Our chemical cabinet stands on a steel frame under its plastic sump floor. Please design the cross members between the frame's left and middle runners: four per cabinet, 80 a year.

The runners are stainless 304 tube, 40 mm square with 2 mm walls. Their facing sides are 726.5 mm apart. Their tops are 170 mm above the ground, and the sump floor must lie on runners and cross members alike.

The members are centred 41, 332, 620 and 859 mm from the cabinet's front. Bearers of the drum deck stand over the first three. In the worst case one member takes the whole deck load, 3000 N, at its middle. The rearmost has 52 mm of room from front to back, between the drain well and the rear wall.

The place is outside the fumes, at 15 to 35 °C, but may get wet. The load stays on for weeks.

The member has to span 726.5 mm, carry 3000 N at its middle and finish level with 40 mm runners. I use square tube of 40 x 40 x 2 mm in stainless 304, sawn to length. It is level with the runners without packing, and its ends, cut square, butt against their sides for TIG welding. Plastic would creep under a load that stays for weeks.

The runners close both ends, so air heated by the last weld would blow out through the molten bead. A 4 mm hole lets it escape. It is in the underside, where drips from above can't run in.

That hole lies at mid-length, where bending is greatest, so I take the stress there. With the ends counted as free to turn, 3000 N x 726.5 mm / 4 / 3240 mm³ = 168 MPa nominal, against about 210 MPa at yield. The welded ends will relieve it somewhat.

The part in FreeCAD (millimetres):

```python
"""Long cross tube. The origin is at its middle. It lies along z, and y, here named BACK, points up in the cabinet, so the vent is underneath."""

import FreeCAD as App
import Part
from FreeCAD import Vector

BACK = Vector(0, 1, 0)


def mid(pair):
    return (pair[0] + pair[1]) / 2


def span(pair):
    return pair[1] - pair[0]


def about(centre, size):
    return centre - size / 2, centre + size / 2


def grown(pair, by):
    return pair[0] - by, pair[1] + by


WIDTH = 1300
WALL = 15
INNER_X = (WALL, WIDTH - WALL)
FRAME = 40
FRAME_WALL = 2
FRAME_GAP = 6
FRAME_X = grown(INNER_X, -FRAME_GAP)
PARTITION_X = (800, 815)
RUNNER_X = (FRAME_X[0] + FRAME / 2, mid(PARTITION_X), FRAME_X[1] - FRAME / 2)
WELD_VENT = 4


def pad(xs, ys, zs, r):
    """A rectangle with corner radius r, extruded through zs."""
    box = Part.makeBox(span(xs), span(ys), span(zs), Vector(xs[0], ys[0], zs[0]))
    corners = [e for e in box.Edges if e.BoundBox.ZLength > span(zs) / 2]
    return box.makeFillet(r, corners)


def frame_tube(length):
    outer = about(0, FRAME)
    inner = grown(outer, -FRAME_WALL)
    zs = about(0, length)
    return pad(outer, outer, zs, 2 * FRAME_WALL).cut(pad(inner, inner, zs, FRAME_WALL))


runners = RUNNER_X[:2]

tube = frame_tube(span(runners) - FRAME)
vent = Part.makeCylinder(WELD_VENT / 2, FRAME_WALL, Vector(0, -FRAME / 2, 0), BACK)

result = tube.cut(vent)
Part.show(result)
```
